Inside the hollow forearm shell of a prosthesis, the rounded end of the wearer's limb needs something to bear on, since a shoulder cable draws the shell onto the limb with up to 120 N. The shell is round inside, 62.4 mm across at the datum and 64 mm across 14 mm nearer the elbow, and this band is free for fixing; over it the shell's centre moves 0.8 mm sideways, mainly toward the elbow's crease; the limb's end lies 38 mm ahead of the datum, and the limb is 56 mm across 8 mm ahead of it. The surface touches skin and sweat, the part must go in from the elbow end, and 30 are needed a year.

This is a dome with a short skirt, printed in PETG with its dome down. The crown is flatter than 45° over its middle 36 mm or so, and needs support. This way up the support marks the outside, which touches nothing, and not the face that the limb bears on.

The skirt follows the shell's taper with a 0.15 mm gap for adhesive. The bonded band is about 63 mm across and 14 mm long, or 2,770 mm², so 120 N puts only 0.04 MPa on it. The shell also narrows toward the hand, so the load wedges the cup in place.

The dome's wall is at least 2 mm. It thins to 1 mm at the rim, which leaves the limb a small step to pass. Ahead of the skirt the dome draws away from the shell, so only the skirt has to fit.

The part in build123d (millimetres):

```python
"""Limb cup. The end of the limb bears in it. X runs toward the elbow, and the brief's datum is at x = 146."""

import math
from build123d import *

BIG = 100  # a loft starts at -BIG unless told, which is ahead of every row
VALLEYS = (-23.4, -0.65, 22.1)
VALLEY_WIDTH = 3
SOCKET = [(3, 0, 0, 18.5), (5.5, 0, 0, 21), (10, 0, 0, 23.3), (17, 0, 0.2, 25), (26, 0.4, 1.1, 26.3), (45, 1.2, 3.5, 29), (63, 1.7, 5, 31),
          (99, 2.2, 6.6, 33), (134, 2.6, 7.9, 34.5), (170, 3.4, 9.8, 36.6), (195, 3.8, 11.2, 38), (213, 4.2, 12.6, 39.2), (225, 5, 15.2, 41.4),
          (235, 6.4, 19.2, 45), (250, 7.4, 21.8, 46.6), (268, 8, 23.5, 46.5), (285, 8.4, 25, 44), (302, 8.8, 26.5, 39.5), (326, 9, 28, 34)]
SOCKET_WALL = 4
CUP = [(106, 5), (107.5, 10.5), (112, 17.5), (120, 23.4), (130, 28.1), (140, 30.4)]  # its dome: x, radius
CUP_RIM = [1.6, 1]  # its wall thins toward the rim
CUP_SEAT = (146, 153, 160)
CUP_WALL = 2
GLUE_GAP = 0.15


def polar(r, angle):
    return r * math.cos(math.radians(angle)), r * math.sin(math.radians(angle))


def eased(rows, count):
    """Rows at even steps, on curves that pass through the given ones and never overshoot them."""
    steps = [math.hypot(b[0] - a[0], max(abs(v - u) for u, v in zip(a[1:5], b[1:5]))) for a, b in zip(rows, rows[1:])]
    rates = [[(v - u) / h for u, v in zip(a, b)] for a, b, h in zip(rows, rows[1:], steps)]
    slopes = [rates[0], *([2 * p * q / (p + q) if p * q > 0 else 0 for p, q in zip(a, b)] for a, b in zip(rates, rates[1:])), rates[-1]]
    out = []
    for i in range(count):
        s, k = i * sum(steps) / (count - 1), 0
        while k < len(steps) - 1 and s > steps[k]:
            s, k = s - steps[k], k + 1
        t, h = s / steps[k], steps[k]
        out.append([(1 + 2 * t) * (1 - t) ** 2 * a + t * (1 - t) ** 2 * h * p + t * t * (3 - 2 * t) * b + t * t * (t - 1) * h * q
                    for a, b, p, q in zip(rows[k], rows[k + 1], slopes[k], slopes[k + 1])])
    return out


def section(count, x, y0, y1, z0, z1, n, valley=0, fall=0):
    """A superellipse across X, through so many points."""
    points = []
    for k in range(count):
        c, s = polar(1, 360 * k / count)
        r = (abs(c) ** n + abs(s) ** n) ** (-1 / n)
        y = (y0 + y1) / 2 + r * c * (y1 - y0) / 2
        dip = valley * sum(math.exp(-((y - v) / VALLEY_WIDTH) ** 2 / 2) for v in VALLEYS)
        high = (z1 - z0) / 2 * (1 + fall * (r * c - 0.4)) - dip if s > 0 else (z1 - z0) / 2 - dip / 2
        points.append(Vector(x, y, (z0 + z1) / 2 + r * s * high))
    half, step = count // 2, math.pi * (z1 - z0) / count
    sides = [(points[:half + 1], Vector(0, 0, step)), (points[half:] + points[:1], Vector(0, 0, -step))]
    return Wire([Edge.make_spline(side, [up, -up], parameters=list(range(half + 1)), scale=False) for side, up in sides])


def skin(rows, stations=16, points=20, start=-BIG):
    """A sculpted solid, or its part from x = start on."""
    return Solid.make_loft([section(points, *row) for row in eased(rows, stations) if row[0] >= start])


def socket_section(x):
    """Centre and radius of the shell at x."""
    a, b = next((a, b) for a, b in zip(SOCKET, SOCKET[1:]) if x <= b[0])
    return [u + (v - u) * (x - a[0]) / (b[0] - a[0]) for u, v in zip(a[1:], b[1:])]


radii = CUP + [(x, socket_section(x)[2] - SOCKET_WALL - GLUE_GAP) for x in CUP_SEAT]
rows = [(x, *socket_section(x)[:2], r) for x, r in radii]
walls = [CUP_WALL] * (len(rows) - len(CUP_RIM)) + CUP_RIM
room = [(x + (CUP_WALL if x < CUP[-1][0] else 0.1), y, z, r - wall) for (x, y, z, r), wall in zip(rows, walls)]
with BuildPart() as cup:
    add(skin([(x, y - r, y + r, z - r, z + r, 2) for x, y, z, r in rows], 20))
    add(skin([(x, y - r, y + r, z - r, z + r, 2) for x, y, z, r in room], 20), mode=Mode.SUBTRACT)

result = cup.part
```
